A tracked lifter keeps each rubber track tight by pushing its front idler forward. The idler sits between two fork arms, and this part joins the arms and takes the push.

Datum: centre of the face that meets the arms.

- Arms: 10 mm thick and 60 mm high, with outer faces 135 mm apart.
- Push: a ram on the centre line, from behind, with an M16 stud 14 mm long and a 32 mm shoulder.
- Load: 20 kN of spring preload, rising to 33 kN when a shock drives the springs to their stop.
- The fork slides in a way 138 mm wide and 60.6 mm high.
- Mud and water reach it.
- 80 a year.

The ram pushes in the middle and the arms resist at the ends, so this is a short beam in bending. At 33 kN, with the arm centres 62.5 mm from the middle, the moment is about 1,030 N m. Through the stud hole, 44 mm of the 60 mm height is left. At 25 mm thickness that gives 225 MPa, which S355 carries. At 20 mm it would reach about 352 MPa, above the 345 MPa yield of S355 over 16 mm thick.

The outline is a plain rectangle of 135 x 60 mm. It is flush with the arms for welding and leaves 0.3 mm above and below in the way. It is laser cut and tumbled, and the central hole is tapped M16. The stud only locates the ram, whose shoulder carries the push. Paint after welding protects it.

The model, in CadQuery:

```python
"""Fork back."""

import cadquery as cq

FORK_H = 60
FORK_W = 135
FORK_BACK_T = 25

result = (
    cq.Workplane("XY")
    .rect(FORK_W, FORK_H)
    .circle(16 / 2)
    .extrude(FORK_BACK_T)
)
```
